- Datum: vehicle centre line x 0; z up from the feet.
- Front cross wall of an underwater vehicle: locates six floats and a camera tube between the side plates.
- Floats, 70 mm square, corner radius 14, bedded in sealant: centres at x ±96, z 280; x ±170.5, z 280; x ±170.5, z 205.5.
- Camera tube, 114 mm, axis at z 247, in rubber edging 1 mm thick.
- Power hull, 220 × 84 mm, corner radius 15, centre z 146, passes through without touching.
- Side plates: inner faces x ±224, slots 3.3 × 8.3 mm at z 204; brackets with M4 at x ±216, z 204.
- M3 pillars at x ±214, z 226; x ±133.25, z 248 and 319; x ±55, z 293. Sonar mount: M3 at x ±6, z 315.
- Up to four 6 mm leads a side, plugs already on, near z 152, x 138 to 180, in grommets for 9 mm holes.
- Load: 120 N at one side plate when lifted there.
- 20 a year.

The floats and both housings pass through this wall lengthwise, so it is one flat plate with windows: 3 mm 6061-T6, cut by laser.

The float windows are 71.5 mm square, which leaves 0.75 mm a side for sealant. Neighbouring windows keep a 3 mm rib between them. The tube's hole is 116 mm, for the edging. The hull's window is 223 × 87 mm, so a welded hull passes with 1.5 mm a side.

Hull and tube lie only 2 mm apart. No useful web fits there, so a 44 mm notch joins the two openings.

Shoulders 448 mm wide meet the side plates, and 8 mm tabs enter their slots. A tab carries the 120 N at 5 MPa in shear. The brackets' screws only hold the joint closed.

Each 9 mm hole at z 152 has a 6.5 mm slot down to the lower edge, so a lead drops out with its plug on.

The model, in CadQuery:

```python
"""Bulkhead. Carries the floats and the camera tube; the hull passes through it without touching.

Drawn flat: x across the vehicle from its centre line, y up from the feet (the brief's z), z through the plate.
The M4 holes under the hull (x 82, y 96) and the 9 mm holes near the top (x 53, y 312), on both sides, serve only the rear wall, which is this plate with a 5 mm slot added, from the 9 mm hole at x +53 up through the top edge.
"""

import cadquery as cq

M3_CLEAR = 3.4
M4_CLEAR = 4.5
LEAD_IN = 0.5
T = 3  # all frame plates
EASE = 1  # radius in the corners of the lattices' windows
SIDE_X = 224  # inner face of the side plates
POST = 20
POST_X = SIDE_X - POST / 2
ANGLE_L = 16
SHORT_HOLE = 8
CRADLE_TAB_X = 82
EDGING = 1
BULKHEAD_X = 220
BULKHEAD_TOP = 324
BULKHEAD_ANGLE_Z = 204
TAB_H = 8
WAY_X = (138, 152, 166, 180)
WAY_Z = 152
WAY_D = 9
WAY_SLOT = 6.5
SONAR_WAY = (53, 312)
PERFORATION_D, PERFORATIONS = 4, [(15, 318), (15, 309), (49, 301), (50, 287)]
TRUSS_FOOT_Z, ARCH_STANDOFF = 226, (55, 293)
KEEPER_Z = (248, 319)
FLOAT = 70
FLOAT_PITCH = 74.5
FLOAT_X = 96
FLOAT_Z = 280
FLOATS = [(FLOAT_X, FLOAT_Z), (FLOAT_X + FLOAT_PITCH, FLOAT_Z), (FLOAT_X + FLOAT_PITCH, FLOAT_Z - FLOAT_PITCH)]
KEEPER_X = FLOAT_X + FLOAT_PITCH / 2
FLOAT_GAP, FLOAT_WINDOW_R, SHELL_GAP = 0.75, 13.5, 1.5  # round the floats as extruded, and round the hull's shells as bent and welded
HULL_W = 220
HULL_H = 84
HULL_R = 15
HULL_Z = 146
HULL_FOOT_X = CRADLE_TAB_X
TUBE_Z, TUBE_D = 247, 114
TUBE_NOTCH = 44
SONAR_SCREW = (6, 315)


def left_and_right(points):
    return [(s * x, y) for x, y in points for s in (1, -1)]


def windows(width, height, radius, points):
    """Round-cornered blocks to cut from the plate."""
    return cq.Workplane("XY").pushPoints(points).rect(width, height).extrude(T).edges("|Z").fillet(radius)


TRUSS_STANDOFFS = left_and_right([(POST_X, TRUSS_FOOT_Z), (KEEPER_X, KEEPER_Z[0]), ARCH_STANDOFF])

sill = HULL_Z - HULL_H / 2 - SHORT_HOLE
edge = [(BULKHEAD_X, BULKHEAD_TOP), (BULKHEAD_X, 166), (196, 141), (126, 141), (119, 134), (119, 106), (100, sill - 9)]
outline = (
    cq.Workplane("XY")
    .polyline(edge + [(-x, z) for x, z in edge[::-1]])
    .close()
    .extrude(T)
    .edges("|Z")
    .fillet(6)
)

# shoulders and tabs that place it in the side plates
shoulders = cq.Workplane("XY").center(0, BULKHEAD_ANGLE_Z).rect(2 * SIDE_X, ANGLE_L).extrude(T)
tabs = (
    cq.Workplane("XY")
    .center(0, BULKHEAD_ANGLE_Z)
    .rect(2 * (SIDE_X + T), TAB_H)
    .extrude(T)
    .edges("|Z")
    .chamfer(LEAD_IN)
)

# over the tube's shoulders
lattice = (
    cq.Workplane("XY")
    .polyline([(22, 319), (22, 305), (38, 319)])
    .close()
    .polyline([(27, 303), (44, 293), (43, 317)])
    .close()
    .extrude(T)
    .edges("|Z")
    .fillet(EASE)
)

bulkhead = (
    outline.union(shoulders)
    .union(tabs)
    .cut(windows(FLOAT + 2 * FLOAT_GAP, FLOAT + 2 * FLOAT_GAP, FLOAT_WINDOW_R, left_and_right(FLOATS)))
    .cut(windows(HULL_W + 2 * SHELL_GAP, HULL_H + 2 * SHELL_GAP, HULL_R + SHELL_GAP, [(0, HULL_Z)]))
    .pushPoints([(0, TUBE_Z)])
    .circle(TUBE_D / 2 + EDGING)
    .cutBlind(T)
    .pushPoints([(0, TUBE_Z - TUBE_D / 2)])
    .rect(TUBE_NOTCH, 12)
    .cutBlind(T)  # no web between hull and tube
    .cut(windows(68, 42, 6, left_and_right([(94, 217)])))
    .pushPoints(left_and_right([(BULKHEAD_X - 7.5, z) for z in (250, 270, 290, 309)]))
    .slot2D(16, 4, 90)
    .cutBlind(T)
    .pushPoints(left_and_right([SONAR_WAY, *[(x, WAY_Z) for x in WAY_X]]))
    .circle(WAY_D / 2)
    .cutBlind(T)
    .pushPoints(left_and_right([(x, WAY_Z - WAY_D) for x in WAY_X]))
    .rect(WAY_SLOT, 2 * WAY_D)
    .cutBlind(T)
    .pushPoints(left_and_right([(SIDE_X - SHORT_HOLE, BULKHEAD_ANGLE_Z), (HULL_FOOT_X, sill)]))
    .circle(M4_CLEAR / 2)
    .cutBlind(T)
    .pushPoints(TRUSS_STANDOFFS + left_and_right([(KEEPER_X, KEEPER_Z[1]), SONAR_SCREW]))
    .circle(M3_CLEAR / 2)
    .cutBlind(T)
    .cut(lattice)
    .cut(lattice.mirror("YZ"))
    .pushPoints(left_and_right(PERFORATIONS))
    .circle(PERFORATION_D / 2)
    .cutBlind(T)
)

result = bulkhead
```
